The locking ring on a furnace door turns 11.25° and must halt firmly at each end. At either end a flag on the ring runs against a fixed stop, which also has to report that the ring has arrived.

All radii are from the vessel's axis, all depths from the door's seal plane toward the rear. The stop stands on the vessel's outer wall, radius 786 mm. The ring's rear face lies at a depth of 135 mm. The flag, 20 mm thick, projects from it to 157 mm, between radii 890 and 925. Another bracket begins at 162 mm.

Two air cylinders turn the ring with up to 5.85 kN m, so the flag presses with 5.85 / 0.907 = 6.4 kN. They hold that force while the ring rests there.

The sensor is inductive, M12x1, with a flush face and a range of 4 mm. Two stops a furnace make 40 a year.

The stop is a 20 mm plate standing between depths of 140 and 160 mm. That clears the ring by 5 mm and catches 17 mm of the flag.

Its contact face runs straight up to radius 925, as high as the flag. Behind it the plate is 30 mm wide at the top and slopes out to a foot 130 mm long, on the side toward which the flag pushes. At the root of the narrow part the stress is 6,400 × 17.5 / (20 × 30² / 6) = 37 MPa; at the foot it is about 14 MPa. The foot is cut to the vessel's round for welding.

The M12x1 hole goes through the 30 mm width at radius 910. The sensor thus looks straight at the flag from behind the contact face, where the flag cannot strike it.

S355 suits the load and the weld. The outline is laser-cut; the sensor's hole is drilled through the edge and tapped.

The part in FreeCAD (millimetres):

```python
"""Ring stop. z counts from the vessel's axis, x from the middle of the flag that rests against it, and y from the plate's middle, which lies at a depth of 150."""

import FreeCAD as App
import Part
from FreeCAD import Vector

SEAM = 0.1  # fit-up gap on curved faces that are welded
BORE_R = 750
SHELL_WALL = 10
WATER_GAP = 14
JACKET_WALL = 12
SHELL_R = BORE_R + SHELL_WALL
JACKET_R = SHELL_R + WATER_GAP
OUTER_R = JACKET_R + JACKET_WALL
RING_R = 890
BLOCK_THICK = 20
FLAG_THICK = 20
FLAG_HEIGHT = 35
SENSOR_R = 910
SENSOR_D = 12
STOP_WIDTH, STOP_FOOT = 30, 130  # the stops take both cylinders' force; they are set to the fitted ring and then welded


def make_ring_stop():
    face, top = FLAG_THICK / 2, RING_R + FLAG_HEIGHT
    points = [(face, SHELL_R), (face + STOP_FOOT, SHELL_R), (face + STOP_FOOT, OUTER_R),
              (face + STOP_WIDTH, RING_R), (face + STOP_WIDTH, top), (face, top)]
    outline = [Vector(x, -BLOCK_THICK / 2, z) for x, z in points]
    block = Part.Face(Part.makePolygon(outline + outline[:1])).extrude(Vector(0, BLOCK_THICK, 0))
    jacket = Part.makeCylinder(OUTER_R + SEAM, 2 * BLOCK_THICK, Vector(0, -BLOCK_THICK, 0), Vector(0, 1, 0))
    sensor = Part.makeCylinder(SENSOR_D / 2, STOP_WIDTH, Vector(face, 0, SENSOR_R), Vector(1, 0, 0))
    return block.cut(jacket).cut(sensor)


result = make_ring_stop()
Part.show(result)
```
